This part joins an electric cylinder's barrel to its belt-housing plate and holds the ball screw's thrust bearings. Datum: the plate's upper face, on the screw's axis.

The plate is 22 mm thick, with an 88 mm bore, M8 screws from below at (±42, ±42) and a 6 mm dowel at (48, -31). The barrel, 110 mm square, stands at +45 with a 102 mm seat 8.5 mm deep, a 98 x 2 O-ring and a 10 mm dowel at (42, 42). Four 15 mm tie rods, screwed into the plate at (±41, ±63), clamp barrel and block onto it with 20 kN each; they pass 0.5 mm from the block's ±y faces. Two 31306 bearings (30 x 72 x 20.75) carry the screw, whose shoulder is at +28. A 40 x 80 x 7 seal lies from -31 to -24. A 93.9 mm retainer sits at +29 on four M4 screws, 82 mm circle; it carries a 62 mm buffer for the ball nut, whose 93 mm flange dips into this part as the buffer gives. A sensor socket takes two M4 at ±24, +22 on the +y face. Thrust is 34 kN both ways, 52 kN in an emergency stop; the bearings need greasing. Yearly need: 300.

Thrust in both directions and a common axis for screw and barrel decide this part. I mill it from 6061-T6, then turn the barrel's spigot and both bearing seats in one chucking. It is left bare, so no coating changes the seats.

The cups stand back to back on an 8 mm rib with a 60 mm bore. At 52 kN the rib shears at 52,000 / (π x 71.94 x 8) = 29 MPa. The seats are 71.94 mm, 0.06 mm tight, because warm aluminium grows away from a steel cup: about 0.03 mm over 40 °C.

A foot of 87.9 mm passes through the plate and holds the seal at its lower end. The upper spigot, 101.9 x 8 mm, carries the O-ring groove. Its inside is opened to 94 mm for the retainer. A drilling from a nipple on the +y face enters at the rib and greases the space between the bearings.

The model, in OpenSCAD:

```openscad
// Rear block.

$fn = 96;
TURNED_FN = 240;  // facets of the large turned faces
EPS = 0.01;

LEAD_IN = 0.8;  // chamfer at bores and spigots
PILOT_PLAY = 0.1;
PITCH = [[3, 0.5], [4, 0.7], [5, 0.8], [6, 1], [8, 1.25], [10, 1.5], [12, 1.75]];
REAMED = 0.2;  // a reamer's stock
REAM_ROOM = 1;  // the drilled depth under it
NIPPLE_THREAD = 8;  // depth of a grease nipple's M6 hole
GREASE_WAY = 2.5;  // the drilling behind it
HOUSING_H = 90;
FRAME = 110;
BLOCK_H = 45;
BLOCK_R = 13;
SPIGOT_D = 102;
SPIGOT_H = 8;
FOOT_D = 88;  // the block's spigot through the top plate
RING_CORD = 2;
RING_AT = 3.6;
RING_GROOVE_D = SPIGOT_D - 1.6 * RING_CORD;  // squeezes it by a fifth
RING_GROOVE_W = 2.8;
CORNER = 42;  // block screws and the barrel's dowel
DOWEL_D = 10;
DOWEL_L = 20;
DOWEL_PLAY = 0.03;
DOWEL_ROOM = 0.5;
CLOCK_AT = [48, -31];  // dowel between block and top plate
CLOCK_D = 6;
CLOCK_L = 16;
WELL_D = 94;  // takes the retainer, with room for its buffer to bulge and for the nut's flange
SHOULDER_Z = 118;
THRUST = [30, 72, 20.75];  // 31306 taper roller bearing: bore, outside, width
CUP_SEAT = THRUST[1] - 0.06;  // tight enough for aluminium that gets warm
RIB_D = 60;  // the two cups stand back to back on this rib of the block, which takes the thrust both ways
RIB_T = 8;
RIB_Z = SHOULDER_Z - THRUST[2] - RIB_T;
THRUST_Z = RIB_Z - THRUST[2];
RIB_FEED = 5.2;  // the grease way's height over the rib's underside
RETAINER_Z = SHOULDER_Z + 1;
RETAINER_PCD = 82;
RETAINER_SCREW = 4;
SEAL = [40, 80, 7];
SEAL_Z = THRUST_Z - 9.5;
FOOT_H = HOUSING_H - SEAL_Z;
SPLITTER_Z = 112;
SPLITTER_SCREW_X = 24;
SPLITTER_THREAD = 11;
BLOCK_THREAD = 19;
RETAINER_THREAD = 9;

BLOCK_TOP = BLOCK_H + SPIGOT_H;
WELL_FLOOR = RETAINER_Z - HOUSING_H;
RIB_FOOT = RIB_Z - HOUSING_H;
SEAL_FLOOR = SEAL_Z + SEAL[2] - HOUSING_H;

foot = FOOT_D - PILOT_PLAY;
rib_top = RIB_FOOT + RIB_T;

function corner(row) = [row[0] / 2, row[1]];

function toward(from, to, distance) = from + (to - from) / norm(to - from) * distance;

// Rows of [diameter, z] or [diameter, z, chamfer] as corner points [radius, z].
function chamfered(rows) = let (n = len(rows)) [
    for (k = [0 : n - 1])
        let (here = corner(rows[k]))
        each len(rows[k]) == 2
            ? [here]
            : [for (other = [rows[(k + n - 1) % n], rows[(k + 1) % n]])
                  toward(here, corner(other), rows[k][2])]
];

function tap_drill(size) = round((size - lookup(size, PITCH)) * 10) / 10;

function drilled_depth(size, thread) = thread + 3 * lookup(size, PITCH);

module turned(rows) {
    rotate_extrude($fn = TURNED_FN) polygon(chamfered(rows));
}

// Holes go down from z = 0.
module plain_hole(d, depth) {
    translate([0, 0, -depth]) cylinder(d = d, h = depth + EPS);
}

// A blind tapped hole.
module tapped_hole(size, thread) {
    plain_hole(size, thread);
    plain_hole(tap_drill(size), drilled_depth(size, thread));
}

// A blind reamed hole, with the drill's way under it.
module dowel_hole(d, depth) {
    plain_hole(d, depth);
    plain_hole(round((d - REAMED) * 10) / 10, depth + REAM_ROOM);
}

// A nipple's tapped hole and the way behind it.
module grease_hole(depth) {
    tapped_hole(6, NIPPLE_THREAD);
    plain_hole(GREASE_WAY, depth);
}

// The barrel's spigot with its O-ring groove, from the face that the barrel stands on.
module spigot() {
    d = SPIGOT_D - PILOT_PLAY;
    near = BLOCK_H + RING_AT - RING_GROOVE_W / 2;
    far = BLOCK_H + RING_AT + RING_GROOVE_W / 2;
    turned([
        [0, BLOCK_H - EPS], [d, BLOCK_H - EPS],
        [d, near], [RING_GROOVE_D, near], [RING_GROOVE_D, far], [d, far],
        [d, BLOCK_TOP, LEAD_IN], [0, BLOCK_TOP]
    ]);
}

module body() {
    linear_extrude(BLOCK_H)
        offset(r = BLOCK_R) square(FRAME - 2 * BLOCK_R, center = true);
    spigot();
    turned([[0, EPS], [foot, EPS], [foot, -FOOT_H, LEAD_IN], [0, -FOOT_H]]);
}

// Seal seat, the two cup seats with the rib between them, and the retainer's well.
module bore() {
    turned([
        [0, -FOOT_H - EPS], [SEAL[1] + 2 * LEAD_IN, -FOOT_H - EPS],
        [SEAL[1] + 2 * LEAD_IN, -FOOT_H], [SEAL[1], -FOOT_H + LEAD_IN],
        [SEAL[1], SEAL_FLOOR], [CUP_SEAT, SEAL_FLOOR, LEAD_IN],
        [CUP_SEAT, RIB_FOOT], [RIB_D, RIB_FOOT],
        [RIB_D, rib_top], [CUP_SEAT, rib_top],
        [CUP_SEAT, WELL_FLOOR, LEAD_IN], [WELL_D, WELL_FLOOR],
        [WELL_D, BLOCK_TOP - LEAD_IN], [WELL_D + 2 * LEAD_IN, BLOCK_TOP],
        [WELL_D + 2 * LEAD_IN, BLOCK_TOP + EPS], [0, BLOCK_TOP + EPS]
    ]);
}

difference() {
    body();
    bore();

    // block screws
    for (x = [-CORNER, CORNER], y = [-CORNER, CORNER])
        translate([x, y, 0]) rotate([180, 0, 0]) tapped_hole(8, BLOCK_THREAD);

    // retainer screws
    for (angle = [45 : 90 : 315])
        rotate([0, 0, angle]) translate([RETAINER_PCD / 2, 0, WELL_FLOOR])
            tapped_hole(RETAINER_SCREW, RETAINER_THREAD);

    // feeds the room between the two bearings
    translate([0, FRAME / 2, RIB_FOOT + RIB_FEED]) rotate([-90, 0, 0])
        grease_hole(FRAME / 2);

    // splitter screws
    for (side = [-1, 1])
        translate([side * SPLITTER_SCREW_X, FRAME / 2, SPLITTER_Z - HOUSING_H])
            rotate([-90, 0, 0]) tapped_hole(4, SPLITTER_THREAD);

    // dowel between block and top plate
    translate([CLOCK_AT[0], CLOCK_AT[1], 0]) rotate([180, 0, 0])
        dowel_hole(CLOCK_D + DOWEL_PLAY, CLOCK_L / 2 + DOWEL_ROOM);

    // the barrel's dowel
    translate([CORNER, CORNER, BLOCK_H]) dowel_hole(DOWEL_D, DOWEL_L / 2);
}
```
